This body holds the touch switch of a soil probe and keeps its two poles apart. The datum is the lower end of a vertical steel stem 7.95 mm in diameter, which enters from above by 13 mm and has a groove centred 6.5 mm up. From below comes a brass barrel with a knurled 8.08 mm shank; its top must lie 1.5 mm under the datum and its flange 13 mm under. A needle's head, 3.6 mm in diameter and 1.5 mm high, rests on the barrel's top and rises by up to 7.9 mm into a 3.8 mm bore in the stem's lower end. A coaxial socket with a knurled shank, 11.08 mm in diameter and 6 mm long, enters from the front on an axis 3 mm under the datum. Two 2 mm springs, each compressed to 4 mm and pushing 1.9 N, link the socket to the barrel at that height and to the stem 1.3 mm above the datum. Damp soil surrounds it. One is needed yearly.

Acetal insulates, takes up little water and grips a knurled shank, so both brass barrel and socket can simply be pressed in. The body is a bar 28 mm in diameter and 26 mm long, lying across the stem. It is turned to length, and the socket's bore is sunk into one end face, 3 mm below the bar's axis; the vertical holes are drilled across it.

Spot faces 10 mm in diameter at top and bottom give square seats on the round surface, 26 mm apart. The stem's bore is 13 mm deep with a flat floor, which fixes the stem's end at the datum. A 3.8 mm hole joins it to the barrel's bore and leaves the needle's head free to rise.

From the floor of the socket's bore two 2.2 mm holes run inward, one to the barrel and one to the stem. Each keeps its spring straight and apart from the other. A tapped M4 hole from the back lets a set screw hold the stem in its groove.

The model, in build123d:

```python
"""Insulator."""

from dataclasses import dataclass
from build123d import *

Y = Vector(0, 1, 0)
Z = Vector(0, 0, 1)
SIDES = (-1, 1)
PITCH = {2: 0.4, 3: 0.5, 4: 0.7, 5: 0.8, 6: 1, 8: 1.25, 10: 1.5, 12: 1.75}
LEAD_IN = 0.5
DRILL_POINT = 0.3  # height of a 118 degree point, in diameters


@dataclass(frozen=True)
class Bore:
    """A hole that starts at a face and runs along a direction. kind: drilled, flat (bottom), reamed or tapped."""
    kind: str
    at: Vector
    along: Vector
    d: float
    depth: float
    through: bool = False
    pitch: float = 0
    sink: float = 0
    seat: tuple = ()
    flat_end: bool = False

    @property
    def core(self):
        return round((self.d - self.pitch) * 20) / 20

    @property
    def drill_depth(self):
        if self.through or self.kind in ("drilled", "flat"):
            return self.depth
        return self.depth + (2 * self.pitch if self.pitch else 0 if self.flat_end else 1)


def drilled(at, along, d, depth, through=True, **more):
    return Bore("drilled", Vector(at), along, d, depth, through, **more)


def tapped(at, along, m, depth, through=False, pitch=None, **more):
    return Bore("tapped", Vector(at), along, m, depth, through, pitch or PITCH[m], **more)


def reamed(at, along, d, depth, through=True, lead=LEAD_IN, **more):
    return Bore("reamed", Vector(at), along, d, depth, through, sink=d + 2 * lead if lead else 0, **more)


def pocket(at, along, d, depth):
    return Bore("flat", Vector(at), along, d, depth, flat_end=True)


def bore(holes, above=0.0):
    """Cuts the holes out of the part that is being built."""
    tools = []
    for h in holes:
        side = [(h.d, 0)]
        if h.seat:
            side = [(h.seat[0], 0), h.seat, (h.d, h.seat[1])]
        elif h.sink:
            side = [(h.sink, 0), (h.d, (h.sink - h.d) / 2)]
        side.append((h.d, h.depth))
        if h.pitch and not h.through:
            side.append((h.core, h.depth))
        last = side[-1][0]
        if h.drill_depth > h.depth:
            side.append((last, h.drill_depth))
        tip = h.drill_depth + (0 if h.through or h.flat_end else DRILL_POINT * last)
        mouth = [(0, -above), (side[0][0], -above)] if above else [(0, 0)]
        half = Face(Wire.make_polygon([(d / 2, 0, z) for d, z in mouth + side + [(0, tip)]]))
        tools.append(Plane(h.at, z_dir=h.along) * Solid.revolve(half, 360, Axis.Z))
    add(tools, mode=Mode.SUBTRACT)


def stepped(steps, start=0.0, edge=LEAD_IN):
    """(diameter, z) along a turned piece of (diameter, length) steps. Outer corners are chamfered, except beside a thread relief."""
    ds, points, z = [0, *(d for d, _ in steps), 0], [], start
    relief = lambda i: 0 < i < len(ds) - 1 and ds[i - 1] > ds[i] < ds[i + 1]
    for i, (d, length) in enumerate(steps, 1):
        c = [0 if ds[j] > d or relief(j) and ds[2 * j - i] > d else min(edge, (d - ds[j]) / 4, length / 4) for j in (i - 1, i + 1)]
        points += [(d - 2 * c[0], z), (d, z + c[0])] if c[0] else [(d, z)]
        z += length
        points += [(d, z - c[1]), (d - 2 * c[1], z)] if c[1] else [(d, z)]
    return points


def shape(plane, corners):
    """A closed outline; a corner (u, v, r) is rounded."""
    points = [c[:2] for c in corners]
    if sum(a[0] * b[1] - b[0] * a[1] for a, b in zip(points, points[1:] + points[:1])) < 0:
        points.reverse()
    with BuildSketch(plane) as sketch:
        Polygon(*points, align=None)
        for u, v, r in (c for c in corners if len(c) == 3):
            fillet(sketch.vertices().sort_by_distance((u, v, 0))[0], r)
    return sketch.sketch


def half_section(outline, inside=0):
    """The section of a turned piece from its (diameter, z) outline and its plain bore."""
    ends = [(inside, outline[-1][1]), (inside, outline[0][1])]
    return shape(Plane.XZ, [(d / 2, z) for d, z in outline + [e for e in ends if e not in outline]])


INSULATOR_D = 28
INSULATOR_Y = (-14, 12)
INSULATOR_FLAT = 13
SOCKET_Z = -3
INSULATOR_OUTLINE = stepped([(INSULATOR_D, INSULATOR_Y[1] - INSULATOR_Y[0])], INSULATOR_Y[0])
NEEDLE_HEAD = (3.6, 1.5)
HEAD_BORE = NEEDLE_HEAD[0] + 0.2
STEM_D = 8
STEM_IN = 13
BARREL_SHANK = 8
BARREL_IN = 2 * INSULATOR_FLAT - STEM_IN - NEEDLE_HEAD[1]
SOCKET_SHANK, SOCKET_IN, CONTACT_Z = 11, 6, (SOCKET_Z, 1.3)
CONTACT_D = 2
CONTACT_L = -INSULATOR_Y[0] - SOCKET_IN - STEM_D / 2
INSULATOR_HOLES = [reamed((0, 0, INSULATOR_FLAT), -Z, STEM_D, STEM_IN, False, flat_end=True), drilled((0, 0, INSULATOR_FLAT - STEM_IN), -Z, HEAD_BORE, 3),
                   reamed((0, 0, -INSULATOR_FLAT), Z, BARREL_SHANK, BARREL_IN + 0.2, False, flat_end=True),
                   reamed((0, INSULATOR_Y[0], SOCKET_Z), Y, SOCKET_SHANK, SOCKET_IN + 0.5, False, flat_end=True),
                   tapped((0, INSULATOR_Y[1], INSULATOR_FLAT - STEM_IN / 2), -Y, 4, INSULATOR_Y[1] - 3, True)]
CONTACT_HOLES = [drilled((0, INSULATOR_Y[0] + SOCKET_IN + 0.5, z), Y, CONTACT_D + 0.2, CONTACT_L) for z in CONTACT_Z]
INSULATOR_SEATS = [pocket((0, 0, s * INSULATOR_D / 2), Z * -s, 10, INSULATOR_D / 2 - INSULATOR_FLAT) for s in SIDES]

with BuildPart() as part:
    revolve(half_section(INSULATOR_OUTLINE).rotate(Axis.X, -90), Axis.Y)
    bore(INSULATOR_SEATS)
    bore(INSULATOR_HOLES + CONTACT_HOLES)

result = part.part
```
